Connects a snare drum's tension knob to the slider that pulls the wires. Measure down from the upper face of the yoke, on which the knob turns.

- Knob: a blind hole, 4.95 mm across and 10 deep, starts at the datum. Knob and bolt turn as one, and are joined by pressing.
- Yoke: an end wall 3 mm thick with a 5.3 mm hole, hollow below. The bolt must turn freely in it, with about half a millimetre of end play, and must not come out upward.
- Spring round the bolt, below that wall: 7.7 mm inside.
- Slider: an M5 nut, 4.7 mm thick, lies at 25.3 mm in mid-position and moves 4 mm each way. The slider's shelf below it has a 5.3 mm hole and its underside at 32.5 mm. The bolt has to stop the slider at the lower end. At the upper end, the slider's closed bottom rises to 40 mm.

Pull 210 N at most; greased. Needed: 3,000 a year.

The bolt needs a collar in the middle and a stop at the tip, so it is turned from free-cutting steel, 11SMnPb30, and zinc-plated.

The upper 10 mm fill the knob's hole. The bolt is pushed up through the yoke until a flange, 7 mm across, lies under the end wall. The flange begins 3.6 mm below the datum, so 0.6 mm of end play is left, and it backs the bolt while the knob is pressed on. It also passes inside the spring.

The M5 thread runs from 19.1 to 35.1 mm and covers the nut's whole range, 21.3 to 34. At 210 N it carries 210 / 14.2 mm² = 15 MPa.

Below it is a 4 mm tip with a groove for a standard 3.2 mm clip at 36.6 mm. The slider's shelf meets the clip after its 4 mm of travel. The bolt ends at 38.6 mm, 1.4 mm short of the slider's bottom at its highest.

The part in FreeCAD (millimetres):

```python
"""Tension bolt."""

import FreeCAD as App
import Part
from FreeCAD import Vector

SLIDE_WALL = 3
YOKE_L = 18
NUT_POCKET, NUT_SHELF = (8.7, 5.5), 2
ADJUST = 4  # the slider's travel each way by the knob
BOLT_D = 5
BOLT_GRIP = 10
TIP_D, TIP_L, GROOVE_D, GROOVE_W = 4, 3.5, 3.2, 0.65  # for a DIN 6799 clip
FLANGE_D, FLANGE_T, FLANGE_DROP = 7, 1.5, SLIDE_WALL + 0.6  # keeps the bolt in the yoke
CLIP_DROP = YOKE_L + 2 * ADJUST + SLIDE_WALL + NUT_POCKET[1] + NUT_SHELF + 0.1
BOLT_L = CLIP_DROP + 2

tip = Part.makeCylinder(TIP_D / 2, BOLT_L, Vector(0, 0, -BOLT_L))
flange = Part.makeCylinder(
    FLANGE_D / 2, FLANGE_T, Vector(0, 0, -FLANGE_DROP - FLANGE_T)
)
groove_base = Vector(0, 0, -CLIP_DROP - GROOVE_W)
groove = Part.makeCylinder(BOLT_D / 2, GROOVE_W, groove_base).cut(
    Part.makeCylinder(GROOVE_D / 2, GROOVE_W, groove_base)
)

# Goes up through the yoke, and the knob is pressed on its upper end, which is knurled and drawn plain
bolt = Part.makeCylinder(
    BOLT_D / 2, BOLT_GRIP + BOLT_L - TIP_L, Vector(0, 0, TIP_L - BOLT_L)
)
rims = [e for e in bolt.Edges if isinstance(e.Curve, Part.Circle)]
bolt = bolt.makeChamfer((BOLT_D - TIP_D) / 2, rims)
bolt = bolt.multiFuse([tip, flange]).cut(groove).removeSplitter()

result = bolt
Part.show(result)
```
